- Closes the foot of a cordless mirror and holds its cells and control board.
- Datum: table plane, z = 0, on the foot's axis.
- Outside: a steel shell, 69.2 mm inner radius, edge at z = 1. A 1.5 mm pad lies under the plate.
- Above: an iron weight at z = 22, with M3 threads at (±41, ±17).
- Cells: four AA, up to 14.5 × 50.5 mm, side by side along y, alternating. A reversed cell must not connect.
- Contacts: 0.25 mm strips, three 28 mm and two 13 mm wide, plus a 0.4 mm tooth on each edge at z = 10.5, backs at y = ±28.9, pushed in from below. Leaves are 5.6 mm wide and reach in to y = ±24.0 when free.
- Door: 62 × 62 × 1.5 mm, flush below. Two 8 mm tabs at y = ±21 hook 2 mm past its −x edge at z = 3.75. A 14 mm sprung latch hooks at x = 37.4 and needs fingernail access.
- Board: 48 × 22 mm, underside at z = 9, 2.2 × 6.5 mm tapping screws at (±20, 47).
- Load: 117 N downward from the weight.
- 50,000 a year.

So many seats in one part point to an injection moulding, in ABS with mostly 2 mm walls and about 0.6 to 1° of draft. The disc has a radius of 68.8 mm, which leaves 0.4 mm inside the shell.

Four posts rise to the weight and carry the load directly. Wells in them sink the screw heads out of the way of the pad.

The cell bay is 60 mm wide, 15 mm for each cell, with two curved saddles over each. At every plus contact two ribs stand 6.3 mm apart. The 5.5 mm pip passes between them, but a flat minus end stops before it reaches the leaf.

The contacts slide into slots that taper upward, so the tooth on each edge bites deeper toward home, to 0.2 mm. The deck's edges catch the door's tabs and latch. Windows above the tabs and latch let the mould form these edges without slides. A round notch beside the latch admits a fingernail.

CAD program (FreeCAD, mm):

```python
"""Bottom plate."""

import FreeCAD as App
import Part
from FreeCAD import Vector
from math import radians, sin, tan

WALL, RIB, DRAFT, PLAY = 2, 1.4, 1, 0.2  # mouldings
WEIGHT_Z = 22
PAD_T = 1.5
PLATE_R, DECK, PLATE_RIM = 68.8, PAD_T + WALL, 6.5
POSTS = [(41 * x, 17 * y) for x, y in ((1, 1), (-1, 1), (-1, -1), (1, -1))]
POST_R, WELL_R, WELL_Z, PLATE_SCREW = 5.2, 3.6, WEIGHT_Z - 1.5, 3  # M3
CELL_L = 50.3
PIP_L = 1.2
CELL_PITCH = 15
CELLS_X = [(i - 1.5) * CELL_PITCH for i in range(4)]
BEDS = [(x, 180 * i) for i, x in enumerate(CELLS_X)]  # y points to a cell's plus end
GUARD_Y, GUARD_GAP, GUARD_L, GUARD_H = 23.6, 6.3, 3.2, 11  # two ribs pass only the 5.5 pip, so a reversed cell stays dead
SADDLE_R, SADDLE_H, SADDLE_PITCH = 7.3, 5, 26
DOOR_W = 62
DOOR_T = 1.5
TAB_W = 8
TABS_Y = (-21, 21)
LATCH_W = 14
LATCH_X = 33.5
LATCH_R = 2.5
BAY_W, BAY_Z = 4 * CELL_PITCH, PAD_T + DOOR_T
CELL_Z, ROOF = BAY_Z + CELL_PITCH / 2, BAY_Z + CELL_PITCH
STRIP_T = 0.25
STRIP_R = 1.3
LEAF_L = 6
LEAF_FOLD = 170
SLOT_T = 0.6
SLOT_PLAY = 0.55
CONTACT_Y = GUARD_Y + PIP_L + 2 * (STRIP_R + STRIP_T) + LEAF_L * sin(radians(LEAF_FOLD))
END_W = 13
BRIDGE_W = END_W + CELL_PITCH
FRONT_SLOTS = [(-CELL_PITCH, BRIDGE_W), (CELL_PITCH, BRIDGE_W)]  # x and width
BACK_SLOTS = [(CELLS_X[0], END_W), (0, BRIDGE_W), (CELLS_X[3], END_W)]
CONTROL_Y = 47
CONTROL_Z = 9
CONTROL_HOLES = [(-20, 0), (20, 0)]
PILOT = 1.7
SCREW_BOSS = 5


def rectangle(centre, length, width):
    """A rectangle around its centre."""
    corner = centre - Vector(length / 2, width / 2, 0)
    return Part.makePlane(length, width, corner).OuterWire


def tapered(outline, height, angle, offset=0):
    """A prism that narrows away from its outline, which may be offset first."""
    start = outline.makeOffset2D(offset).Wires[0] if offset else outline
    end = outline.makeOffset2D(offset - abs(height) * tan(radians(angle))).Wires[0]
    return Part.makeLoft([start, end.translated(Vector(0, 0, height))], True, True)


def tapered_pin(radius, height, base):
    """A round pin with draft."""
    return Part.makeCone(radius, radius - height * tan(radians(DRAFT)), height, base)


def contact_wall(slots):
    """The outline of the bay's front wall from left to right, with a T-slot for each contact."""
    wall, lip, back = CONTACT_Y - WALL, CONTACT_Y - 0.75 * SLOT_T, CONTACT_Y + SLOT_T / 4
    points = [(-BAY_W / 2, -wall)]
    for x, width in slots:
        neck, slot = width / 2 - 1, (width + SLOT_PLAY) / 2
        points += [
            (x - neck, -wall), (x - neck, -lip), (x - slot, -lip), (x - slot, -back),
            (x + slot, -back), (x + slot, -lip), (x + neck, -lip), (x + neck, -wall),
        ]
    return points + [(BAY_W / 2, -wall)]


def cell_bay():
    """The room for the cells, with a tapering T-slot for each contact."""
    points = [Vector(x, y, BAY_Z) for x, y in contact_wall(FRONT_SLOTS)]
    points += [Vector(-x, -y, BAY_Z) for x, y in contact_wall(BACK_SLOTS)]
    outline = Part.makePolygon(points + points[:1])
    # the taper starts at the pads, the bay above the door
    return tapered(outline, ROOF - BAY_Z, 0.6, -DOOR_T * tan(radians(0.6)))


def cell_guard():
    """Under the roof: two ribs with a lead-in beside a cell's plus contact, and the signs of its poles."""
    pitch = GUARD_GAP + RIB
    rib = tapered(
        rectangle(Vector(pitch / 2, GUARD_Y + GUARD_L / 2, ROOF), RIB, GUARD_L), -GUARD_H, 0.6
    )
    lead_in = min(rib.Edges, key=lambda e: e.CenterOfMass.y + e.CenterOfMass.z)
    rib = rib.makeChamfer(WALL, [lead_in])
    sign_y, sign_z = SADDLE_PITCH / 4, ROOF - PLAY
    signs = [
        Part.makeBox(6, RIB, PLAY, Vector(-3, -sign_y - RIB / 2, sign_z)),
        Part.makeBox(6, RIB, PLAY, Vector(-3, sign_y - RIB / 2, sign_z)),
        Part.makeBox(RIB, 6, PLAY, Vector(-RIB / 2, sign_y - 3, sign_z)),
    ]
    return rib.multiFuse([rib.translated(Vector(-pitch, 0, 0))] + signs).removeSplitter()


box, opening, catch = BAY_W + 2 * WALL, DOOR_W + 2 * PLAY, LATCH_X + LATCH_R + 2 * PLAY

profile = [(0, PAD_T), (PLATE_R, PAD_T), (PLATE_R - 0.1, PLATE_RIM), (PLATE_R - 1.6, PLATE_RIM),
           (PLATE_R - 1.7, DECK), (0, DECK), (0, PAD_T)]
part = Part.Face(Part.makePolygon([Vector(r, 0, z) for r, z in profile])).revolve(
    Vector(0, 0, 0), Vector(0, 0, 1), 360
)

# posts that carry the weight
posts = [tapered_pin(POST_R, WEIGHT_Z - DECK, Vector(x, y, DECK)) for x, y in POSTS]

# bosses for the control board
holes = [Vector(x, CONTROL_Y + y, DECK) for x, y in CONTROL_HOLES]
bosses = [tapered_pin(SCREW_BOSS / 2, CONTROL_Z - DECK, hole) for hole in holes]
part = part.multiFuse(posts + bosses)
part = part.makeFillet(0.6, [e for e in part.Edges if abs(e.CenterOfMass.z - DECK) < 0.01])
part = part.cut([Part.makeCylinder(PILOT / 2, CONTROL_Z - DECK, hole) for hole in holes])

# screw wells
for x, y in POSTS:
    base = Vector(x, y, PAD_T)
    part = part.cut(tapered_pin(WELL_R, WELL_Z - PAD_T, base))
    part = part.cut(Part.makeCylinder(PLATE_SCREW / 2 + PLAY, WEIGHT_Z, base))

# cell holder
holder = tapered(
    rectangle(Vector(0, 0, DECK), BAY_W, BAY_W), ROOF + WALL - DECK, DRAFT, WALL
)

# collar over the door's rebate
collar = rectangle(Vector(0, 0, DECK), BAY_W + 2, BAY_W + 2).makeOffset2D(WALL).Wires[0]
collar = Part.Face(collar).extrude(Vector(0, 0, 1.2))
part = part.multiFuse([holder, collar])
part = part.cut(cell_bay())

# two saddles for each cell
part = part.multiFuse([
    tapered(rectangle(Vector(0, y, ROOF), BAY_W + 1, RIB), -SADDLE_H, DRAFT)
    for y in (-SADDLE_PITCH / 2, SADDLE_PITCH / 2)
])
part = part.cut([
    Part.makeCylinder(SADDLE_R, CELL_L, Vector(x, -CELL_L / 2, CELL_Z), Vector(0, 1, 0))
    for x in CELLS_X
])
guard = cell_guard()
for x, angle in BEDS:
    part = part.fuse(
        guard.rotated(Vector(0, 0, 0), Vector(0, 0, 1), angle).translated(Vector(x, 0, 0))
    )

# door rebate
part = part.cut(
    Part.makeBox(opening, opening, DOOR_T, Vector(-opening / 2, -opening / 2, PAD_T))
)

# openings for the door's tabs and latch, and for a fingernail
for y in TABS_Y:
    part = part.cut(
        Part.makeBox(opening / 2, TAB_W + 1, WALL, Vector(-opening / 2, y - (TAB_W + 1) / 2, PAD_T))
    )
part = part.cut(Part.makeBox(catch, LATCH_W + 1, WALL, Vector(0, -(LATCH_W + 1) / 2, PAD_T)))
part = part.cut(Part.makeCylinder(LATCH_W / 4, WALL, Vector(catch, 0, PAD_T)))

# windows over them
windows = [rectangle(Vector(-box / 2, y, ROOF + WALL), 3 * WALL, TAB_W + 2) for y in TABS_Y]
windows.append(rectangle(Vector(box / 2, 0, ROOF + WALL), 3 * WALL, LATCH_W + 2))
for window in windows:
    part = part.cut(tapered(window, DECK - ROOF - WALL, DRAFT))

# windows behind the solder eyes
for x in CELLS_X[::3]:
    window = rectangle(Vector(x, CONTACT_Y, ROOF + WALL), 3 * WALL, 3 * WALL)
    part = part.cut(tapered(window, -3 * WALL, DRAFT))

result = part.removeSplitter()
Part.show(result)
```
